This piece holds a robot cabinet's electrical units upright. Datum: the lower front corner of its mounting face; u rearward, z up.

- Units: 19 kg in all, the heaviest 7.5 kg, fitted from the front with M5 screws. Pairs at u 25 (z 216, 384), 95 and 395 (206, 394), 250 (151, 449), 500 (208.5, 391.5) and 560 (158.5, 441.5).
- A 600 mm rail: M5 at u 18 and 602, z 620.
- Floor: M6 threads at u 60, 305 and 550, 28 mm behind the face.
- Column: flat front at u 650, M6 threads at z 200 and 680, 28 mm behind the face.
- A 20 mm high plate covers the floor from u 610.
- Room: 800 mm high, 170 mm behind the face.
- Forklift transport; 150 a year.

One sheet can be panel and bracket at once. I use 3 mm DX51D, laser-cut and bent; it comes galvanised, so it needs no coating and its bare face helps earthing.

The panel is 650 × 740 mm. One 45 mm lip folds back along the floor and another along the column. Being square to each other, they hold the panel upright and stiffen two edges.

A 60 × 60 mm cut at the lower rear corner keeps the two bends apart. It also clears the raised floor plate: the floor lip ends 20 mm before it, and the column lip starts 40 mm above it.

Three millimetres is thin for M5 threads, and the back is hard to reach once installed. Fourteen 6.4 mm holes therefore take pressed-in nuts, and every unit can be changed from the front.

The model, in CadQuery:

```python
"""Backplate. Its mounting face is x = 50 and looks toward -x; the lower front corner of that face is at y = 180, z = 0, so u = y - 180."""

import cadquery as cq

CLEAR = {3: 3.4, 4: 4.5, 5: 5.5, 6: 6.6, 8: 9, 10: 11, 16: 17.5}
CLINCH = {4: (5.4, 7.9), 5: (6.4, 8.7)}  # self-clinching nuts: hole and body
COLUMN = 250
BACK_X, BACK_Y, BACK_H, BACK_T, BACK_LIP, BACK_STEP = 50, 180, 740, 3, 45, (770, 60)
BACK_FOOT_Y, BACK_TIE_Z, BACK_SCREW_X = (240, 485, 730), (200, 680), BACK_X + 28
RAIL_Y = 490
RAIL_Z = 620
RAIL_SCREW = 292
PLATE_UNITS = {  # middle, width, height, depth
    "Earth bar": (205, 300, 16, 150, 14),
    "Mains filter": (275, 300, 70, 170, 60),
    "Rectifier": (430, 300, 130, 280, 200),
    "Backup supply": (575, 300, 120, 170, 125),
    "Discharge resistor": (680, 300, 40, 165, 20),
    "Braking resistor": (740, 300, 60, 265, 30),
}
EAR = 9  # screws of these stand so far beyond each end
J1_Y = 955
BACK_END = J1_Y - COLUMN / 2


def folded(workplane, height, t=BACK_T, r=BACK_T):
    """The section of a bent sheet: its outer corner is at the origin, the lip runs along x and the web along y."""
    return (
        workplane.moveTo(0, height)
        .lineTo(0, r + t)
        .tangentArcPoint((r + t, 0), relative=False)
        .lineTo(BACK_LIP, 0)
        .lineTo(BACK_LIP, t)
        .lineTo(r + t, t)
        .tangentArcPoint((t, r + t), relative=False)
        .lineTo(t, height)
        .close()
    )


def backplate_nuts():
    units = [(y, z + k * (h / 2 + EAR)) for y, z, _, h, _ in PLATE_UNITS.values() for k in (-1, 1)]
    return units + [(RAIL_Y + k * RAIL_SCREW, RAIL_Z) for k in (-1, 1)]


foot = folded(cq.Workplane("XZ", origin=(BACK_X, BACK_STEP[0], 0)), BACK_H).extrude(BACK_STEP[0] - BACK_Y)
side_plane = cq.Plane(origin=(BACK_X, BACK_END, BACK_H), xDir=(1, 0, 0), normal=(0, 0, -1))
side = folded(cq.Workplane(side_plane), BACK_END - BACK_Y).extrude(BACK_H - BACK_STEP[1])

plate = foot.union(side)

# clinch nuts
plate = (
    plate.copyWorkplane(cq.Workplane("YZ", origin=(BACK_X + BACK_T, 0, 0)))
    .pushPoints(backplate_nuts())
    .hole(CLINCH[5][0], BACK_T)
)

# foot screws
plate = (
    plate.copyWorkplane(cq.Workplane("XY", origin=(0, 0, BACK_T)))
    .pushPoints([(BACK_SCREW_X, y) for y in BACK_FOOT_Y])
    .hole(CLEAR[6], BACK_T)
)

# tie screws
plate = (
    plate.copyWorkplane(cq.Workplane("XZ", origin=(0, BACK_END - BACK_T, 0)))
    .pushPoints([(BACK_SCREW_X, z) for z in BACK_TIE_Z])
    .hole(CLEAR[6], BACK_T)
)

result = plate
```
